Closes the magnetic circuit below a disk drive's voice coil; 1,000,000 a year.

Datum: pivot axis (x, y) and the base's seats (z).
- Seats 6 mm across at (-30.3, 14.6) and (11, -18.8), with M2.5 threads, and at (-19, -19). Screw heads may not stand proud.
- A magnet is bonded on top at z 3.0: radius 14.5 to 28, 177° to 273°, with an ear to radius 33.5 at the 177° end.
- Three legs of the upper yoke, 3 mm thick, stand on it, centred at (-31.2, 20.9), (-25.5, -25.5) and (17, -21.1); widths 9.2, 6.4, 16.4. The magnets pull them down with 100 N.
- Dowels in the upper yoke enter from above: 3 mm at (5.9, -24), 2 mm at (-25.3, 10.5).
- Avoid posts at (-22.8, 15.7), 5.6 mm across, and (-17.8, 10.3), 6 mm; the arms, within radius 12; walls at x -36.5 and y -31.1, a slanting wall that cuts off their corner from (-36.5, -20.6) to (-26.8, -31.1), and a wall at y 24.2 where x is below -27.9; a boss on the first wall, out to x -33.2 between y -14.5 and -7.1; a boss at (-34.1, -21.3), 6 mm across; the flex bracket, which begins at x 19.
- No rust or flakes.

The part carries flux and is the floor on which the upper yoke stands. Low-carbon steel DC01 conducts flux well and stamps cleanly. Nickel plating keeps rust and flakes out of the drive.

The thickness is 3 mm, set by the seats and the magnet's height. The outline covers the magnet with its ear and runs out under all three legs. It is cut back round the two posts, by at least 0.5 mm, and its inner edge stays 12.6 mm from the pivot.

Three of the four holes are narrower than the plate is thick, too slender to pierce, so all four are drilled together in one jig. Two are countersunk for M2.5 screws. The cones also locate the yoke, and they fully sink the heads. They are 5.5 mm across, like the head's full cone. At 4.7 mm, the width of the head's trimmed rim, up to 0.4 mm could stand proud.

The dowel holes are 3.1 and 2.1 mm across. With 0.1 mm of play and a 0.3 mm lead-in, the upper yoke finds its place although the magnets pull it down hard.

The part in CadQuery (millimetres):

```python
"""Lower yoke."""

import cadquery as cq

YOKE_T = 3
YOKE_SCREWS = [(-30.3, 14.6), (11, -18.8)]
YOKE_SCREW_HOLE_D, YOKE_SCREW_CONE_D = 2.7, 5.5  # ISO 14581 M2.5, the head's full cone; the cones locate the lower yoke
INNER_STOP = (5.9, -24)
INNER_PIN_D = 3
DOWEL = (-25.3, 10.5)
DOWEL_D = 2
DOWEL_PLAY = 0.1
DOWEL_LEAD = 0.3
LOWER_YOKE = [(-35.8, 22.8, 1.5), (-35.8, 4, 5), (-27.5, -19, 3), (-30.2, -24.3, 1.5), (-24.3, -30.2, 1.5), (-19, -27.5, 3), (-8, -29.8, 10),
              (18.5, -29.8, 1.5), (18.5, -13, 1.5), (-5.5, -13, 8), (-14, -3, 8), (-14.5, 5.5, 2), (-21.5, 7, 2), (-22, 11.8, 1.5),
              (-26.2, 13.5, 1.5), (-26.2, 22.8, 1.5)]


yoke = cq.Workplane("XY").polyline([corner[:2] for corner in LOWER_YOKE]).close().extrude(YOKE_T)
for x, y, radius in LOWER_YOKE:
    yoke = yoke.edges(cq.selectors.NearestToPointSelector((x, y, YOKE_T / 2))).fillet(radius)

yoke = (
    yoke.faces(">Z").workplane(origin=(0, 0, YOKE_T))
    .pushPoints(YOKE_SCREWS)
    .cskHole(YOKE_SCREW_HOLE_D, YOKE_SCREW_CONE_D, 90)
)
for point, d in ((INNER_STOP, INNER_PIN_D), (DOWEL, DOWEL_D)):
    yoke = (
        yoke.faces(">Z").workplane(origin=(0, 0, YOKE_T))
        .pushPoints([point])
        .cskHole(d + DOWEL_PLAY, d + DOWEL_PLAY + 2 * DOWEL_LEAD, 90)
    )

result = yoke
```
